- Bottom frame of a lift-out microplate magazine; plates pass through it both ways.
- Datum: magazine's axis, z = 0 on its seats.
- Plates: 127.76 x 85.48 mm, within 0.5 mm, corner radii from 1.6 mm.
- Lifting fork: two blades, 2 x 90 mm, at x = ±43.
- Walls: stand at z = 17, 140 x 95.2 mm outside, 129.2 x 86.8 mm inside. Each is tapped M3 at y = 0 and ±36, z = 23.
- Two catches, 54 mm long, turn on 3 mm pins at x = ±68.6, z = 4. Their heels reach x = ±77.5, with a gap 10.6 mm wide at y = 0. Shut, their adjusting screws stop against this part at x = ±74.1, z = 8.3. A 3 mm spring, from x = ±68 to ±76 at z = 11, pushes each one.
- Seats: flat beyond y = ±38, with pockets of 135.2 x 88.4 mm, 15 mm deep.
- Lock: hooks pass at z = 15.5, outside x = ±82, y = 0.
- Loads: 12.5 N per catch, 80 N per hook.
- Ethanol wiping; 1,000 a year.

Plate throat, catch pivots and seating faces must agree closely, so I mill them in one piece of 6061-T6. The frame is 154 x 102 x 30 mm.

- **Throat:** 128.4 x 86.4 mm, which leaves the longest plate 0.14 mm. Its corners are relieved for small radii. A 0.8 mm chamfer above covers the step from the wider walls, and lead-ins below guide rising plates. Slots 7 mm wide pass the fork.
- **Catches:** windows clear the heels, and their ceiling at z = 8.3 is the stop. Each pin is pressed into 20 mm of metal.
- **Seating:** four tabs, 3.2 mm thick and 12 mm deep, enter the seats' pockets with 0.2 mm of play a side.
- **Lock:** a boss on each side takes an M4 screw. The hook passes over its head, and its tip backs the catch's spring, so one hole does both jobs.
- **Walls:** they stand in a 13 mm deep recess. Their screws' heads are sunk flush.

The model, in CadQuery:

```python
"""Magazine foot. Here the seats are at z = 158 (SEAT_Z), not 0. The dogs are the catches."""

import cadquery as cq

THROAT_X, THROAT_Y, THROAT_R, THROAT_EDGE = 64.2, 43.2, 3.2, 0.8  # the foot's bore, narrower than the walls' and chamfered
THROAT_RELIEF = 0.5  # for SBS corners down to R1.6
WALL_X = 70
WALL_Y = 47.6
WALL_Z = 175
FRAME_X, FRAME_Y, FRAME_TOP, SEAT_Z, SKIRT_X, SKIRT_Y, SKIRT_Z = 77, 51, 188, 158, 67.4, 44, 146
BOSS_X, BOSS_Y, STUD_Z = 81, 5, 169
DOG_X = 68.6
DOG_Z = 162
DOG_L = 54
HEEL_Z = 165.5
DOG_GAP = 0.8
FORK_X = 43
FORK_Y = 45
SIDES, PRESS = (1, -1), 0.02
LEAD_IN_W = 5


def level(z):
    return cq.Workplane("XY", origin=(0, 0, z))


def block(xs, ys, zs):
    size = [abs(b - a) for a, b in (xs, ys, zs)]
    return cq.Workplane("XY", origin=(min(xs), min(ys), min(zs))).box(*size, centered=False)


def rounded(width, height, r):
    return cq.Sketch().rect(width, height).vertices().fillet(r)


foot = (
    level(SEAT_Z)
    .placeSketch(rounded(2 * FRAME_X, 2 * FRAME_Y, 2))
    .extrude(FRAME_TOP - SEAT_Z)
    .union(block((-BOSS_X, BOSS_X), (-BOSS_Y, BOSS_Y), (SEAT_Z, WALL_Z)))
)
foot = (
    foot.edges("|Z")
    .edges(cq.selectors.BoxSelector((-FRAME_X - 1, -6, SKIRT_Z), (FRAME_X + 1, 6, FRAME_TOP)))
    .fillet(3.5)
)

foot = (
    foot.union(block((-SKIRT_X, SKIRT_X), (-SKIRT_Y, SKIRT_Y), (SKIRT_Z, SEAT_Z)))
    .cut(block((-THROAT_X, THROAT_X), (-FRAME_Y, FRAME_Y), (SKIRT_Z, SEAT_Z)))
    .cut(level(WALL_Z).placeSketch(rounded(2 * WALL_X, 2 * WALL_Y + 0.4, 3.5)).extrude(FRAME_TOP - WALL_Z))
)

# passes an SBS plate
bore_h = WALL_Z - SKIRT_Z
foot = (
    foot.cut(level(SKIRT_Z).placeSketch(rounded(2 * THROAT_X, 2 * THROAT_Y, THROAT_R)).extrude(bore_h))
    .cut(level(SKIRT_Z).placeSketch(rounded(146, DOG_L + 8, 3.5)).extrude(bore_h))
    .cut(
        level(SKIRT_Z)
        .rect(*(2 * (half - THROAT_R + THROAT_RELIEF) for half in (THROAT_X, THROAT_Y)), forConstruction=True)
        .vertices()
        .circle(THROAT_R)
        .extrude(bore_h)
    )
    .cut(
        level(SKIRT_Z)
        .pushPoints([(FORK_X, 0), (-FORK_X, 0)])
        .slot2D(2 * FORK_Y + 2.5, 7, 90)  # passes the fork
        .extrude(bore_h)
    )
)

foot = foot.cut(
    level(WALL_Z)
    .placeSketch(rounded(2 * (THROAT_X + THROAT_EDGE), 2 * (THROAT_Y + THROAT_EDGE), THROAT_R + THROAT_EDGE))
    .extrude(-1.5, taper=45)
)
for s in SIDES:
    foot = foot.cut(
        level(SKIRT_Z)
        .center(s * (THROAT_X - 1.3), 0)
        .slot2D(2 * FRAME_Y + LEAD_IN_W, LEAD_IN_W, 90)
        .extrude(2, taper=45)
    ).cut(
        level(SEAT_Z)
        .center(0, s * (THROAT_Y - 1))
        .slot2D(2 * 60 + LEAD_IN_W, LEAD_IN_W)
        .extrude(2, taper=45)
    )

for s in SIDES:  # windows for the dogs' heels, and their pin holes
    foot = foot.cut(
        block((-BOSS_X, BOSS_X), (s * BOSS_Y, s * (DOG_L / 2 + 4)), (SEAT_Z, HEEL_Z + DOG_GAP))
    ).cut(
        cq.Workplane("XZ", origin=(s * DOG_X, FRAME_Y, DOG_Z)).circle((3 - PRESS) / 2).extrude(2 * FRAME_Y)
    )

# counterbored M3 holes for the wall, and the tapped M4 hole for the stud
wall_screws = [(y, 181) for y in (-36, 0, 36)]
wall_holes = (
    cq.Workplane("YZ", origin=(FRAME_X, 0, 0))
    .pushPoints(wall_screws)
    .circle(3)
    .extrude(-3)
    .pushPoints(wall_screws)
    .circle(3.4 / 2)
    .extrude(-11)
)
stud_hole = cq.Workplane("YZ", origin=(BOSS_X, 0, STUD_Z)).circle(4 / 2).extrude(-9)
for tool in (wall_holes, stud_hole):
    foot = foot.cut(tool).cut(tool.rotate((0, 0, 0), (0, 0, 1), 180))

result = foot
```
